Under the petrol tank of a model engine, a support must join the tank to a flat upright bracket in front of it. The datum is the axis of the tank, 24 mm in diameter and lying level, at the bracket's rear face. Two M1.6 screws come through the bracket 9.5 mm to each side and 12 mm below the axis, reaching 3 mm into the support. Two bands, 3.6 mm wide, pass over the tank and down both sides with their inner faces 24 mm apart. Each leg is held by an M1.6 screw 9.5 mm below the axis, at 2.3 and 13.7 mm behind the bracket, reaching 2.5 mm in. The full tank weighs about 50 g and shakes with the engine. The yearly need is 300.

Six screws enter this part from three sides, so it wants to be a solid block. I mill it from C360 brass, which taps cleanly at M1.6: the section is profiled, the block faced to length, and the holes tapped in a jig.

The section is 24 mm wide, so the band legs lie flat against it. A saddle of 12 mm radius is cut into the top, and its horns rise to 5.5 mm below the tank's axis to keep the tank from rolling sideways. The underside is 14.5 mm below the axis, which leaves 2.5 mm under the tank and puts the bracket screws 2.5 mm from the bottom and sides.

At 16 mm long it supports both bands over their full width, with 0.5 mm to spare at each end. The band threads are 3.1 mm deep; going deeper would break into the saddle.

The model, in CadQuery:

```python
"""Cradle, drawn on end: the tank's axis is Z, and +Y is up on the engine.

The bracket's rear face is Z = 0, and the block runs back from it towards -Z.
DOWN and REAR below are directions in this drawing: on the engine they point to the rear and up.
"""

import cadquery as cq

DOWN = (0, 0, -1)
REAR = (0, 1, 0)
SIDES = (-1, 1)
PITCH = {1.6: 0.35}
SUMP_Y = 16
TANK_D = 24
BAND_Y = (20.3, 31.7)
BAND_SCREW_Z = -9.5
BRACKET_T, CRADLE_L, CRADLE_SCREWS = 2, 16, [(i * 9.5, -12) for i in SIDES]


def revolved(*points):
    """A turned shape from its (radius, height) corners."""
    return cq.Workplane("XZ").polyline(points).close().revolve(360, (0, 0, 0), (0, 1, 0))


def pilot(d, depth):
    """Diameter and depth of the drill that goes first."""
    return round((d - PITCH[d]) * 20) / 20, depth + 1.5 * PITCH[d] + 0.05


def drill(piece, holes):
    """Cuts the holes from the piece in hand; blind ones end in the drill's point."""
    for at, way, tap_d, tap_depth in holes:
        r, (d, depth) = tap_d / 2, pilot(tap_d, tap_depth)
        tool = revolved(
            (0, 0), (r, 0), (r, tap_depth), (d / 2, tap_depth), (d / 2, depth), (0, depth + 0.3 * d)
        )
        place = cq.Plane(origin=at, xDir=REAR, normal=way).location
        piece = piece.cut(cq.Workplane(obj=tool.val().moved(place)))
    return piece


CRADLE_Y = SUMP_Y + BRACKET_T
CRADLE_HOLES = [
    *[((x, z, 0), DOWN, 1.6, 3.6) for x, z in CRADLE_SCREWS],
    *[((i * TANK_D / 2, BAND_SCREW_Z, CRADLE_Y - y), (-i, 0, 0), 1.6, 3.1) for i in SIDES for y in BAND_Y],
]

cradle = (
    cq.Workplane("XY")
    .center(0, -10)
    .rect(TANK_D, 9)
    .extrude(-CRADLE_L)
    .cut(cq.Workplane("XY").circle(TANK_D / 2).extrude(-CRADLE_L))
)

result = drill(cradle, CRADLE_HOLES)
```
